The bony outer side of a child's knee rests against the end of a brace's knee joint, a flat metal disc 30 mm across with a 0.5 mm chamfer at its rim. Centred on the disc is a recess 13 mm across, in which an 8 mm hexagon bolt head lies flush; a socket wrench has to reach it at each service. We need 20 cushions a year for this disc, to stay on through walking sessions with sweat and light sideways rubbing, and to keep the skin clear of the bolt.

The knee must feel foam and never the bolt, yet the bolt has to stay within reach. A ring does both.

It is laser-cut from 6 mm self-adhesive foam. The outside is 30 mm, the same as the disc, so foam covers the chamfered rim too. The hole is 13 mm, the same as the recess, so the socket wrench passes through it and the pad need not be peeled off for a service.

With the bolt head flush in the disc, the skin starts 6 mm away from it. The bone would have to flatten the foam completely to come near. The ring still has an area of pi/4 x (30² - 13²) = 574 mm² to spread the contact and, less the chamfer, to hold the adhesive against rubbing.

CAD program (build123d, mm):

```python
"""Condyle pad."""

from math import hypot
from build123d import *

RETAINER_D = 30
CONDYLE_PAD_T = 6
BOLT_RECESS_D = 13
POST_PAD_W = 20
PADS = {"thigh": (-33, 6, 50, 226), "shank": (-14, 17, -247, -60), "stirrup": (-22, 26, -59, -36)}  # X and Y from, to
INNER_SCREW = (3, -27)
WEBBING_W = 38


def pad_outline(name):
    """Outlines of the brace's self-adhesive pads; "condyle" is the ring for the disc at the knee joint."""
    with BuildSketch() as outline:
        if name == "post":
            SlotOverall(WEBBING_W, POST_PAD_W)
        elif name == "condyle":
            Circle(RETAINER_D / 2)
            Circle(BOLT_RECESS_D / 2, mode=Mode.SUBTRACT)
        elif name == "ankle":
            with Locations((0, -INNER_SPAN / 2)):
                SlotCenterToCenter(INNER_SPAN, POST_PAD_W, rotation=90)
        else:
            x0, x1, y0, y1 = PADS[name]
            with Locations(((x0 + x1) / 2, (y0 + y1) / 2)):
                RectangleRounded(x1 - x0, y1 - y0, 6)
    return outline.sketch


INNER_SPAN = hypot(*INNER_SCREW)
name = "condyle"
thickness = CONDYLE_PAD_T

with BuildPart() as pad:
    extrude(pad_outline(name), amount=thickness)

result = pad.part
```
